- Tells an inductive home switch that a slide has arrived. Each machine has four such places, so 1,200 a year.
- Datum: the slide's underside (height 0) and the centre line between its rails.
- The slide has an M3 thread 5 mm to one side of the centre line.
- The switch's face lies 28 mm below the slide's underside, centred 16.5 mm to that same side. It is 13 x 10 mm and wants a gap of about 1 mm.
- At the switch's height a belt runs up to 10.5 mm from the centre line, and a rail seat begins at 22 mm.
- On the two tables, just under the slide, a rail block also begins at 22 mm, and a belt clamp begins 0.5 mm beyond the centre line, on its other side.
- The slide moves at up to 500 mm/s.
- Indoors, with some flux vapour.

An inductive switch sees mild steel at its full range and aluminium much less well, so the flag is 1 mm DC01 sheet, cut by laser, folded twice and zinc-plated.

It is a strip 12 mm wide. A tab lies under the slide with a 3.4 mm hole for the M3 screw, and ends at the centre line, 0.5 mm from the tables' belt clamps. A web goes down 20.5 mm from the centre line, 1.5 mm short of the rail seat. A foot 8 mm wide turns back under it and ends 12.5 mm from the centre line, 2 mm from the belt.

The foot's underside is 27 mm below the slide, which leaves the 1 mm gap. It passes flat over the switch's face and not edge-on, so the switch has a flat of 12 x 6 mm to see, beside the bend.

The model, in OpenSCAD:

```openscad
// Flag. Its foot passes flat over the face of the home switch.
// Here z = 0 is the top of the rail seats, 16 mm below the slide's underside; y = 0 is the centre line.

$fn = 96;

BLOCK_H = 16;
WELL = -18;
SENSOR_V = -16.5;
FLAG_SCREW = -5;
FLAG_FOOT = 8;
CLEAR_M3 = 3.4;

width = 12;
t = 1;  // sheet thickness
r = t;  // inside each bend
eps = 0.01;

web = SENSOR_V - FLAG_FOOT / 2;
sole = WELL + 7;

function arc(centre, radius, start, end) =
    let (steps = $fn / 4)
    [for (i = [0:steps])
        let (a = start + (end - start) * i / steps)
        centre + radius * [cos(a), sin(a)]];

// The section of the folded sheet, y across and z up.
module section() {
    top = [web + t + r, BLOCK_H - t - r];
    bottom = [web + t + r, sole + t + r];
    polygon(concat(
        [[0, BLOCK_H]],
        arc(top, r + t, 90, 180),
        arc(bottom, r + t, 180, 270),
        [[web + FLAG_FOOT, sole], [web + FLAG_FOOT, sole + t]],
        arc(bottom, r, 270, 180),
        arc(top, r, 180, 90),
        [[0, BLOCK_H - t]]
    ));
}

difference() {
    translate([-width / 2, 0, 0])
        rotate([90, 0, 90])
            linear_extrude(width)
                section();
    translate([0, FLAG_SCREW, BLOCK_H - t - eps])
        cylinder(d = CLEAR_M3, h = t + 2 * eps);
}
```
